- Purpose: join the upper and lower plastic shells of a drone at their side seam, so that the upper one lifts off after taking out screws from outside.
- Both skins are 1.25 mm thick. Their rims stand 1 mm apart.
- The lower shell's side leans 7 degrees, wider at the top. It has a 3.4 mm hole for an M3 screw 8.5 mm below the seam.
- The upper shell rises almost straight for 6 mm, then slopes inward at 31 degrees above level.
- A rubber seal, 5 mm high and centred on the seam, reaches 3.9 mm in from the outer face. It must stay unbroken.
- The shells carry wind and the seal's push, no flight loads.
- 200 a year.

The clip belongs to the upper shell, since that is the one that comes off. Its top is bonded inside and its foot reaches down behind the lower shell, where the screw finds it.

PA12 powder printing lets the outer faces follow both skins, including the 7 degree lean and the sloping roof. The clip is 14 mm wide and about 24 mm high. At the top it reaches further inward, along the slope, which gives the glue more area.

A recess 7 mm high passes the 5 mm seal, and the bridge behind it is 4.6 mm thick at its thinnest. The foot is nearly 8 mm thick, with a 4 mm hole for a pressed M3 insert, because a thread in the plastic would wear with repeated opening. A bevel on its lower edge guides it into the lower shell.

The model, in build123d:

```python
"""Flank clip, between the canopy (upper shell) and the hull (lower shell).

The origin is at the screw's hole on the hull's outer face, 8.5 mm below the seam; y runs up along that leaning face and z points outward.
"""

import functools
import math
from build123d import *

ARMS = [60 * k for k in range(6)]
SIDES = (0, 180)
SKIN = 1.25
SEAL_BACK = (2.6, 3.9)
SEAL_H = 5
CLIP_Z, CLIP_Y, CLIP_X, CLIP, INSERT = -8.5, 72, 24, (14, 27, 9), (4, 4)  # clips in the canopy's rim reach down inside the hull and are screwed from outside
SHIELD = [
    [(0, -266, 0), (24, -260, 0), (46, -244, 0), (64, -221, 0), (80, -189, 0), (99, -151, 0), (133, -103, 0), (168, -38, 0), (166, 35, 0), (132, 100, 0), (96, 154, 0), (66, 186, 0), (44, 194, 0), (0, 195, 0)],
    [(0, -263, 9), (22, -258, 9), (43, -242, 9), (61, -218, 10), (76, -186, 14), (96, -148, 18), (129, -100, 18), (164, -37, 16), (162, 33, 16), (129, 97, 19), (93, 150, 24), (63, 182, 32), (42, 189, 35), (0, 190, 36)],
    [(0, -255, 19), (18, -251, 17), (36, -236, 16), (53, -212, 19), (68, -180, 26), (88, -143, 33), (121, -94, 34), (155, -35, 30), (154, 30, 31), (123, 90, 39), (87, 143, 50), (58, 175, 63), (39, 182, 66), (0, 183, 66)],
    [(0, -240, 30), (13, -237, 27), (26, -225, 24), (38, -204, 25), (52, -173, 31), (70, -137, 37), (99, -88, 38), (132, -33, 35), (133, 27, 36), (108, 81, 45), (77, 133, 56), (52, 165, 71), (35, 171, 74), (0, 172, 74)],
    [(0, -208, 45), (11, -206, 43), (22, -198, 41), (32, -184, 40), (43, -160, 42), (57, -127, 45), (73, -82, 47), (92, -30, 47), (96, 24, 48), (84, 72, 53), (61, 118, 63), (45, 146, 77), (30, 152, 80), (0, 153, 80)],
    [(0, -163, 57), (13, -162, 57), (25, -157, 56), (34, -148, 56), (41, -134, 57), (47, -110, 58), (54, -74, 59), (66, -28, 60), (71, 20, 61), (66, 62, 64), (52, 100, 76), (40, 124, 84), (26, 130, 85), (0, 131, 85)],
    [(0, -100, 73), (8, -99, 73), (15, -95, 73), (21, -88, 73), (27, -77, 74), (32, -60, 75), (37, -37, 76), (43, -10, 78), (47, 20, 79), (46, 52, 82), (40, 82, 87), (31, 100, 88), (19, 106, 89), (0, 107, 89)],
    [(0, -20, 91), (3, -19, 91), (6, -17, 91), (9, -13, 91), (12, -7, 91), (15, 1, 91), (18, 11, 91), (20, 23, 91), (21, 35, 91), (21, 48, 91), (19, 61, 91), (14, 70, 91), (8, 73, 91), (0, 74, 91)],
]
KEEL = [(0, 100, -266, -74, 86, 222), (-35, 97, -262, -88, 94, 221), (-70, 94, -255, -104, 102, 220), (-106, 91, -243, -121, 112, 217), (-135, 85, -228, -129, 117, 210),
        (-160, 71, -210, -133, 120, 197), (-178, 53, -192, -135, 122, 179), (-190, 34, -173, -136, 123, 160), (-195, 18, -157, -137, 124, 144)]
FLANK_X = 192
CHEEK = [(60, -180, 14), (FLANK_X, -99, 14), (FLANK_X, 106, 40), (126, 158, 30), (60, 178, 14)]  # corners at the seam: (x, y, radius)
CHEEK_DEPTH, CHEEK_DRAFT, CHEEK_EDGE = 134, 7, 8
ROOF = [(6, 1), (31, 42)]  # the cheeks' hipped roof: (z, inset)
TAIL_Y = 250
TAIL = [(96, 130, 24), (59, TAIL_Y, 24)]
TAIL_DEPTH, TAIL_DRAFT, TAIL_DECK = 144, 3, 18  # depth
PAD_Z, PAD_R, PAD_DRAFT = 59, 92, 12  # the flat recess for the dome
BOSS_END, BOSS_MOUTH, BOSS_BLEND = 206, 21.5, 3
BOSS = [(130, 28), (172, 27), (BOSS_END, BOSS_MOUTH)]  # fairing round each arm stub: (distance from the centre, radius)
MAST_X = 180
MAST_SEAT_Z = 28
MAST_SEAT_D = 22
HIGH = (Align.CENTER, Align.CENTER, Align.MAX)
CUT = Mode.SUBTRACT


def tan(degrees):
    return math.tan(math.radians(degrees))


def figure(points, plane=Plane.XY, radius=0.0):
    """A sketch through corners (u, v) or (u, v, radius)."""
    with BuildSketch(plane) as sketch:
        Polygon(*[p[:2] for p in points], align=None)
        for u, v, *r in points:
            if r or radius:
                fillet(sketch.vertices().sort_by_distance((u, v, 0))[0], r[0] if r else radius)
    return sketch.sketch


def rod(diameter, start, way, length):
    return Solid.make_cylinder(diameter / 2, length, Plane(start, z_dir=way))


def on_flank(z, face=1):
    """The place at that height in the middle of a face of the cheek; its z points outward."""
    a, b = (Vector(*CHEEK[k][:2]) for k in (face, face + 1))
    along = (b - a).normalized()
    out = Vector(along.Y, -along.X, 0)
    middle = Vector(FLANK_X, 0) if face == 1 else (a + b) / 2 + along * 6
    return Plane(middle + out * z * tan(CHEEK_DRAFT) + Vector(0, 0, z), along, out - Vector(0, 0, tan(CHEEK_DRAFT)))


def on_tail(x, z):
    return Plane((x, TAIL_Y + z * tan(TAIL_DRAFT), z), (-1, 0, 0), (0, 1, -tan(TAIL_DRAFT)))


def on_skin(body, start, way):
    """The place where a line first meets a body; its z points outward."""
    hits = [hit for hit in body.find_intersection_points(Axis(start, way)) if (hit[0] - Vector(start)).dot(Vector(way)) > 0]
    point, normal = min(hits, key=lambda hit: (hit[0] - Vector(start)).length)
    return Plane(point, z_dir=normal)


def clip_places():
    """Where the rim's screws pass through the hull: four on the flanks, two on the tail, one on the nose."""
    nose = on_skin(keel(), (0.01, -400, CLIP_Z), (0, 1, 0))
    return ([Plane(Rot(0, 0, a) * on_flank(CLIP_Z).location * Pos(y, 0)) for a in SIDES for y in (-CLIP_Y, CLIP_Y)]
            + [on_tail(x, CLIP_Z) for x in (CLIP_X, -CLIP_X)] + [Plane((0, *tuple(nose.origin)[1:]), (1, 0, 0), (0, *tuple(nose.z_dir)[1:]))])


def between(points, parts, first=None, last=None):
    """A smooth run through the points, with `parts` steps from each to the next; first and last are its directions at the ends."""
    legs = [b - a for a, b in zip(points, points[1:])]
    ways = [first or legs[0].normalized(), *((a.normalized() + b.normalized()).normalized() for a, b in zip(legs, legs[1:])), last or legs[-1].normalized()]
    pace = [legs[0].length, *(2 / (1 / a.length + 1 / b.length) for a, b in zip(legs, legs[1:])), legs[-1].length]
    rate = [w * p for w, p in zip(ways, pace)]
    return [points[k] * ((1 + 2 * t) * (1 - t) ** 2) + rate[k] * (t * (1 - t) ** 2) + points[k + 1] * (t * t * (3 - 2 * t)) + rate[k + 1] * (t * t * (t - 1))
            for k in range(len(legs)) for t in (i / parts for i in range(parts))] + [points[-1]]


def flowing(lines, wall):
    """A body lofted through lines that run from nose to tail on its +x side, the first and last of them level. With a wall: the room inside."""
    side = Vector(1, 0, 0)
    columns = [between([Vector(p) for p in column], 3) for column in zip(*lines)]
    grid = [between(list(line), 2, side, -side) for line in zip(*columns)]
    way, rings = math.copysign(1, lines[-1][0][2]), []
    for k, line in enumerate(grid):
        points = []
        for j, p in enumerate(line):
            along = side if j == 0 else -side if j == len(line) - 1 else (line[j + 1] - p).normalized() + (p - line[j - 1]).normalized()
            across = sum(((grid[i + 1][j] - grid[i][j]).normalized() for i in (k - 1, k) if 0 <= i < len(grid) - 1), Vector())
            q = p - along.cross(across).normalized() * (wall * way)
            points.append(Vector(q.X, q.Y, p.Z if k == 0 else p.Z - wall * way if k == len(grid) - 1 else q.Z))
        half = Edge.make_spline(points, [side * (points[1] - points[0]).length, -side * (points[-1] - points[-2]).length], parameters=list(range(len(points))), scale=False)
        rings.append(Wire([half, half.mirror(Plane.YZ)]))
    return Solid.make_loft(rings)


@functools.cache
def keel(wall=0.0):
    turns = [math.radians(a) for a in (0, 14, 28, 43, 58, 74, 90)]
    return flowing([[(half * math.sin(t), front + (nose - front) * math.cos(t), z) for t in turns] + [(half, front + (rear - front) * s, z) for s in (0.03, 0.1, 0.26, 0.5, 0.74, 0.9, 0.97)]
                    + [(half * math.sin(t), rear + (tail - rear) * math.cos(t), z) for t in turns[::-1]] for z, half, nose, front, rear, tail in KEEL], wall)


@functools.cache
def shield(wall=0.0):
    """The canopy's raised middle, with the dome's recess."""
    with BuildPart() as recess:
        with BuildSketch(Plane.XY.offset(PAD_Z - wall)):
            with Locations((0, -100)):
                SlotCenterToCenter(200, 2 * (PAD_R + wall * 0.8), rotation=90)
        extrude(amount=40, taper=-PAD_DRAFT)
        fillet(recess.edges().group_by(Axis.Z)[0], 6 + wall)
    with BuildPart() as body:
        add(flowing(SHIELD, wall))
        add(recess.part, mode=CUT)
        flanks = body.faces().sort_by(SortBy.AREA)[-3:-1]
        fillet([e for f in flanks for e in f.edges() if e.bounding_box().min.Z > PAD_Z - wall - 0.1 and abs((e @ 0.5).X) > 1], 4 - wall)
    return body.part


def plan(half, inset=0.0):
    with BuildSketch() as outline:
        Polygon(*[(x, y) for x, y, _ in half], *[(-x, y) for x, y, _ in half[::-1]], align=None)
        if inset:
            offset(amount=-inset, kind=Kind.INTERSECTION)
    return outline.sketch


def tub(half, height, draft, edge, wall):
    """A drafted block above or below the seam, with round corners and edges."""
    with BuildPart() as block:
        extrude(plan(half, wall / math.cos(math.radians(draft))), amount=abs(height) - wall, dir=(0, 0, 1), taper=draft)
        for x, y, r in half:
            for way in (1, -1):
                slanted = [e for e in block.edges() if e.bounding_box().size.Z > abs(height) / 2]
                fillet(min(slanted, key=lambda e: e.distance_to((way * x, y, 0))), r - wall)
        fillet(block.edges().group_by(Axis.Z)[-1], edge - wall)
    return block.part if height > 0 else block.part.mirror(Plane.XY)


def roof(wall):
    (eave_z, eave), (ridge_z, ridge) = ROOF
    with BuildPart() as block:
        for z, inset in ((0, wall), (eave_z - wall * 0.6, eave + wall * 0.9), (ridge_z - wall, ridge + wall * 0.3)):
            with BuildSketch(Plane.XY.offset(z)) as level:
                add(plan(CHEEK, inset))
                for v in level.vertices():
                    fillet(level.vertices().sort_by_distance(v)[0], min(CHEEK, key=lambda c: math.hypot(c[0] - abs(v.X), c[1] - v.Y))[2] - wall)
        loft(ruled=True)
    return block.part


def boss(wall, side):
    """Half of a stub's fairing. The room inside runs on past the mouth and ends in a cone."""
    (r0, a0), (r1, a1), (r2, a2) = BOSS
    past = 1.5 if wall else 0
    with BuildPart() as cone:
        revolve(figure([(r0 + wall, 0), (r2 + 2 * past, 0), (r2 + past, a2 - wall - past * (a1 - a2) / (r2 - r1)), (r1, a1 - wall), (r0 + wall, a0 - wall)]), Axis.X, 180)
    return cone.part.rotate(Axis.X, 0 if side > 0 else 180)


@functools.cache
def canopy_body(wall=0.0):
    with BuildPart() as body:
        add(shield(wall))
        add(roof(wall))
        add(tub(TAIL, TAIL_DECK, 10, 12, wall))
        for a in ARMS:
            add(boss(wall, 1).rotate(Axis.Z, a))
        with Locations((MAST_X, 0, MAST_SEAT_Z - wall), (-MAST_X, 0, MAST_SEAT_Z - wall)):
            Cone(MAST_SEAT_D / 2 + 2 - wall * 0.8, MAST_SEAT_D / 2 - wall * 0.8, 10, align=HIGH)
    return body.part


@functools.cache
def hull_body(wall=0.0):
    with BuildPart() as body:
        add(keel(wall))
        add(tub(CHEEK, -CHEEK_DEPTH, CHEEK_DRAFT, CHEEK_EDGE, wall))
        add(tub(TAIL, -TAIL_DEPTH, TAIL_DRAFT, 16, wall))
        for a in ARMS:
            add(boss(wall, -1).rotate(Axis.Z, a))
        fairings = body.faces().filter_by(GeomType.CONE).filter_by(lambda f: abs(f.axis_of_rotation.direction.Z) < 1e-6)
        fillet([e for f in fairings for e in f.edges() if e.geom_type not in (GeomType.CIRCLE, GeomType.LINE) and e.bounding_box().size.Z > 0.01], BOSS_BLEND + wall)
    return body.part


place = clip_places()[1]

width, height, depth = CLIP
with BuildPart() as blank:
    extrude(figure([(-5, -SKIN - 1), (-4, -SKIN), (-4, 1), (height - 5, 1), (height - 5, -depth - 7), (height - 12, -depth - 7), (3, -depth), (-5, -depth)], Plane.YZ), amount=width / 2, both=True)
with BuildPart() as clip:
    add([shell.moved(place.location.inverse()) & blank.part for shell in (canopy_body(SKIN), hull_body(SKIN))])
    with Locations((0, -CLIP_Z, 0)):
        Box(width, SEAL_H + 2, 2 * (SEAL_BACK[1] + 1), mode=CUT)
    add(rod(INSERT[0], (0, 0, 0), (0, 0, -1), depth), mode=CUT)

result = clip.part
```
